A motor and a bundle of plugged cables stand up through an opening in the top of a robot's moving arm. They need a cover.

Datum: the middle of four M4 threads at (±75, ±49) in the arm's flat top, x along the arm.
- The opening reaches from x = -79 to 71 and y = ±44.
- Under the cover: a motor 60 mm square, centred at x = -30 and 60 mm high; round plugs up to x = 68, y = ±43 and 55 mm high; cables that arch up to 75 mm near the middle.
- The arm turns about an axis at x = -139. A fixed housing of 60.5 mm radius surrounds it from 41 mm up, and a fixed plate lies 87 mm over the arm. On one side the plate ends 63 mm from the axis. Round the housing, four screw heads reach 72 mm from the axis and hang down to 79 mm over the arm.
- It must come off for service, with hand tools.
- White, in full view; dry indoor air. No load but a hand's push.
- Yearly need: 800.

What the brief describes is a deep, light shell in full view, and 800 a year carries a simple mould. I choose white ABS with a 2.5 mm wall, so there is nothing to paint.

The shell is 146 mm long. Its front end stays 5.5 mm clear of the fixed housing as the arm turns. The sides bow from 95 mm at the ends to 103 in the middle, and the top is crowned by 4 mm; large flat walls would show every sink and warp. The crown also gives the arching cables their height. At 79 mm in all, 8 mm stay free under the fixed plate. The housing's screw heads pass only over the shell's front edge, which is 75 mm high, with 4 mm to spare.

The walls lean by 2°, so that a shell this deep leaves the mould. A flange of 164 x 110 mm, 4 mm thick, covers the whole opening, with 3 mm over at its front end, and takes the four screws from above.

For service, the arm is swung about 37° to either side of the plate's near end, which brings each front screw out from under the plate. Then it is pointed straight out past that end. The hood goes up 35 mm, 7 mm back, so that its flange passes the housing and the plate, and up again off the cables. That takes about 155 mm of free height over the arm, beyond the plate.

CAD program (CadQuery, mm):

```python
"""Hood."""

import math
import cadquery as cq

WALL, RIM_T, DRAFT = 2.5, 4, 1.5  # mouldings
CLEAR = {3: 3.4, 4: 4.5, 5: 5.5, 6: 6.6}


def both(*spots):
    """Each spot, and its twin on the other side of the arm."""
    return [(x, side * y) for x, y in spots for side in (1, -1)]


HOOD_L = 146
HOOD_W = 103
HOOD_END_W = 95
HOOD_R = 10
HOOD_H = 75
HOOD_CROWN = 4
HOOD_FLANGE, HOOD_SCREWS, HOOD_DRAFT = (164, 110), both((75, 49), (-75, 49)), 2


def window(size, radius):
    """A rounded rectangle on the arm's middle line: its middle, length and width."""
    return cq.Sketch().push([(size[0], 0)]).rect(size[1], size[2]).reset().vertices().fillet(radius).reset()


def skinned(*bands):
    """A solid lofted band by band: smooth within a band, creased from one to the next."""
    faces = [face for band in bands for face in cq.Solid.makeLoft(band).Faces() if face.geomType() != "PLANE"]
    ends = [cq.Face.makeFromWires(bands[0][0]), cq.Face.makeFromWires(bands[-1][-1])]
    return cq.Solid.makeSolid(cq.Shell.makeShell(faces + ends)).fix()


def hood_line(z, by, size=1.0):
    half, end = HOOD_L / 2 - by, HOOD_END_W / 2 - by
    plan = (
        cq.Workplane("XY")
        .moveTo(-half, end)
        .threePointArc((0, HOOD_W / 2 - by), (half, end))
        .lineTo(half, -end)
        .threePointArc((0, by - HOOD_W / 2), (-half, -end))
        .close()
        .val()
    )
    plan = plan.fillet2D(max(HOOD_R - by, 2), plan.Vertices())
    return plan.scale(size).translate(cq.Vector(0, 0, z))


def hood_form(wall=0.0):
    lean, top = math.tan(math.radians(HOOD_DRAFT)) * HOOD_H + wall, HOOD_H - wall
    edge = 3 - wall
    shoulder = [hood_line(top - edge + edge * math.sin(a), lean + edge * (1 - math.cos(a))) for a in map(math.radians, (0, 27, 54, 81))]
    crown = [shoulder[-1]] + [hood_line(top + HOOD_CROWN * (1 - size**2), lean + edge, size) for size in (0.75, 0.45, 0.1)]
    return cq.Workplane(obj=skinned([hood_line(-1 if wall else 1, wall), shoulder[0]], shoulder, crown))


def hood_outside():
    foot = cq.selectors.BoxSelector((-77, -52.5, RIM_T - 0.1), (77, 52.5, RIM_T + 0.1))
    screws = cq.Workplane("XY").pushPoints(HOOD_SCREWS).circle(CLEAR[4] / 2).extrude(RIM_T)
    return (
        cq.Workplane("XY")
        .placeSketch(window((0, *HOOD_FLANGE), 6))
        .extrude(RIM_T, taper=DRAFT)
        .faces(">Z")
        .edges()
        .fillet(1)
        .union(hood_form())
        .edges(foot)
        .fillet(1.2)
        .cut(screws)
    )


hood = hood_outside().cut(hood_form(WALL))

result = hood
```
